Where the boom of a subsea arm turns between two steel ears, a thrust face is needed on each side to take side loads, 24 pieces a year. The gap between boom and ear is nominally 4.85 mm, of which 0.3 mm must remain as play, and a pivot bush of 70.06 mm outside diameter stands 4 mm out of the boom into that gap. On a slope with a side pull the boom leans on one ear with about 2 kN, turning slowly through 100°, in grease and sea water; the ear is rounded to an 80 mm radius about the pivot, and six M10 tapped holes go right through it on a 92 mm circle.

4.85 − 0.3 gives a ring 4.55 mm thick. The boom and ears are weldments, so the real gap varies, and the ring is faced to suit at assembly. That is easy on a plain bronze ring and hard on a boom. But facing only takes metal off, and a ring turned to 4.55 mm would have none to spare: on a gap 1 mm wider than nominal it would leave 1.3 mm of play. So it is turned 6 mm thick, as the program builds it, which is enough for gaps up to 6.3 mm. It is then faced to the measured gap less 0.3 mm, which takes off 1.45 mm at the nominal gap, and the 0.5 mm chamfers are cut again on the faced side.

It is turned from cored phosphor bronze, which runs on steel with little grease and stands sea water. The 70 mm bore is a press fit on the protruding bush, so the ring is held and centred without screws. Faced for the nominal gap, it is also 0.55 mm thicker than the bush stands out, so the ring touches the ear first and not the bush's end. On a gap under 4.3 mm the bush's end would touch first, and the bush must be shortened before it is pressed in, to end 0.5 mm below the ring's face.

With a 100 mm outside diameter it stays well within the ear. Between its 0.5 mm chamfers the face is π/4 × (99² − 71²) = 3,740 mm². The ear's six holes take about 420 mm² of that, and 2 kN on the remaining 3,300 mm² is 0.6 MPa. The holes' edges must be broken on the ring's side, or they scrape the bronze.

CAD program (CadQuery, mm):

```python
"""Shoulder washer."""

import cadquery as cq

LEAD_IN = 0.5
EAR_IN = 104.85
BOOM_OUT = 100
PIVOT_SEAT = 70
WASHER_D = 100
END_PLAY = 0.3  # each side; the washer is faced to suit the weldments
FACING = 1.45  # turned on over the nominal thickness, to be faced off at assembly


def plain_ring(bore, outside, length):
    return (
        cq.Workplane("XY")
        .circle(outside / 2)
        .circle(bore / 2)
        .extrude(length)
        .edges("%CIRCLE")
        .chamfer(LEAD_IN)
    )


result = plain_ring(PIVOT_SEAT, WASHER_D, EAR_IN - BOOM_OUT - END_PLAY + FACING)
```
